A caster fork on an outdoor robot has two of these legs, one on each side of a 220 mm wheel, and each robot has two forks: 400 legs a year. Measured from the wheel's axle, the fork's crown plate has its underside 130.5 mm up and is 9.53 mm thick; a notch in its edge, 22.2 mm wide and centred 55.4 mm ahead of the axle, takes the leg, which is welded there. At the axle a steel spacer with a 10 mm spigot, 4.5 mm long, is pressed into the leg. When the wheel strikes a kerb it is pushed back with 700 N, shared by both legs. The fork stands in full view and in the wet.

Crown and axle lie in one plane beside the wheel, so the leg can be a flat plate with no bend. I laser-cut it from 4.76 mm 304 stainless, which welds well and needs no paint in the wet.

The arm is 37 mm wide and leans forward by 23 degrees, which is the line from the axle to the notch. A 22 mm tab on top fills the crown's notch over its whole thickness and locates the leg for welding, while the shoulders beside it rest under the crown.

The kerb bends the leg at the crown with 350 x 0.1305 = 46 N m. Even if the tab alone carried it, the stress would be 46,000 / 384 mm³ = 120 MPa, against a yield of about 205 MPa.

The eye is reamed to 10 mm, because a laser-cut hole isn't true enough for a press fit. The foot is rounded and ends 14 mm beyond the eye's centre.

The model, in OpenSCAD:

```openscad
// Fork leg. Flat; the origin is the wheel's axle, y points up. Its tab lies in a notch of the crown.

$fn = 96;

CASTER_R = 110;
FORK_T = 4.76;
FORK_Z = 250;
ARM_W = 37;
ARM_ANGLE = 23;
LEG_TIP_R = 14;
CROWN_T = 9.53;
LEG_TAB = 22;
LEG_EYE_D = 10;

CROWN_Z = FORK_Z - CROWN_T;
LEG_TOP_W = ARM_W / cos(ARM_ANGLE);

eps = 0.01;

// The top's middle, seen from the axle
y = CROWN_Z - CASTER_R;
x = -y * tan(ARM_ANGLE);

module arm() {
    hull() {
        // Round corners of the tip
        rotate(ARM_ANGLE)
            for (side = [-1, 1])
                translate([side * (ARM_W / 2 - LEG_TIP_R), 0])
                    circle(r = LEG_TIP_R);

        // Level top, under the crown
        polygon([
            [0, 0],
            [x + LEG_TOP_W / 2, y],
            [x - LEG_TOP_W / 2, y]
        ]);
    }
}

module tab() {
    translate([x - LEG_TAB / 2, y - eps])
        square([LEG_TAB, CROWN_T + eps]);
}

module leg() {
    linear_extrude(height = FORK_T)
        difference() {
            union() {
                arm();
                tab();
            }
            circle(d = LEG_EYE_D);
        }
}

leg();
```
